All motor current in an electric drone, up to 311 A at 44.4 V, passes through two copper bars that need an insulating base on a plywood tray. Each bar is 70 x 14 x 6 mm; their centrelines lie 22 mm apart, and each has four M6 threads, 9 and 27 mm to either side of the middle, whose screws can come about 1.5 mm out underneath. The base must keep a loose lug or a dropped tool from bridging the bars, hold the bars still while the screws are tightened, and pass down through a window 86 mm wide when its tray is taken out from below; 60 a year are needed.

The base has to insulate, locate and separate, and printing it in PA12 puts all three into one piece. It is left unpainted, so it bonds cleanly to the tray and the bars.

It measures 78 x 44 mm, which clears the 86 mm window. Each bar lies in a pocket 2 mm deep with 0.09 mm of epoxy space all round. The pocket walls take the turning force of the M6 screws, so it does not fall on the bond alone.

The bars rest 5 mm above the tray. Under every thread is a blind hole, 6.5 mm wide and 3.7 mm deep. A screw tip can come through the bar without lifting it, and 1.3 mm of nylon still separates it from the tray.

Between the bars stands a wall 2 mm thick and 23 mm high. The bars' tops are at 11 mm, a stacked lug, spring washer and screw head reaches about 17 mm, and the largest lug's barrel 21.5 mm, so the wall rises above everything live. It runs the base's full 78 mm, which takes it 4 mm past the bars at each end. If it ended flush with the 70 mm bars, a screwdriver that dropped across their ends would touch both and short the supply.

CAD program (FreeCAD, mm):

```python
"""Bus bed."""

import FreeCAD as App
import Part
from FreeCAD import Vector

BOND = 0.09  # epoxy line, on each side of a bar
PRINT_WALL, PRINT_WEB = 1.3, 2
BUS_PITCH = 22
BUS_BAR = (70, 14, 6)
BUS_HOLES = (-27, -9, 9, 27)
BUS_BED = 5
LUG_HOLE = 6.5


def box_on_base(length, width, height, x=0, y=0, z=0):
    return Part.makeBox(length, width, height, Vector(x - length / 2, y - width / 2, z))


bed = box_on_base(BUS_BAR[0] + 4 * PRINT_WEB, BUS_PITCH + BUS_BAR[1] + 4 * PRINT_WEB, BUS_BED + PRINT_WEB)
bed = bed.makeFillet(3, [e for e in bed.Edges if e.BoundBox.ZLength > 1])
wall = box_on_base(BUS_BAR[0] + 4 * PRINT_WEB, PRINT_WEB, BUS_BED + 3 * BUS_BAR[2])  # wall between the poles, past the bars' ends
bed = bed.fuse(wall).removeSplitter()

cuts = []
for y in (-BUS_PITCH / 2, BUS_PITCH / 2):
    cuts.append(box_on_base(BUS_BAR[0] + 2 * BOND, BUS_BAR[1] + 2 * BOND, BUS_BAR[2], 0, y, BUS_BED))
    for x in BUS_HOLES:
        cuts.append(Part.makeCylinder(LUG_HOLE / 2, BUS_BED - PRINT_WALL, Vector(x, y, PRINT_WALL)))
bed = bed.cut(cuts).removeSplitter()

result = bed
Part.show(result)
```
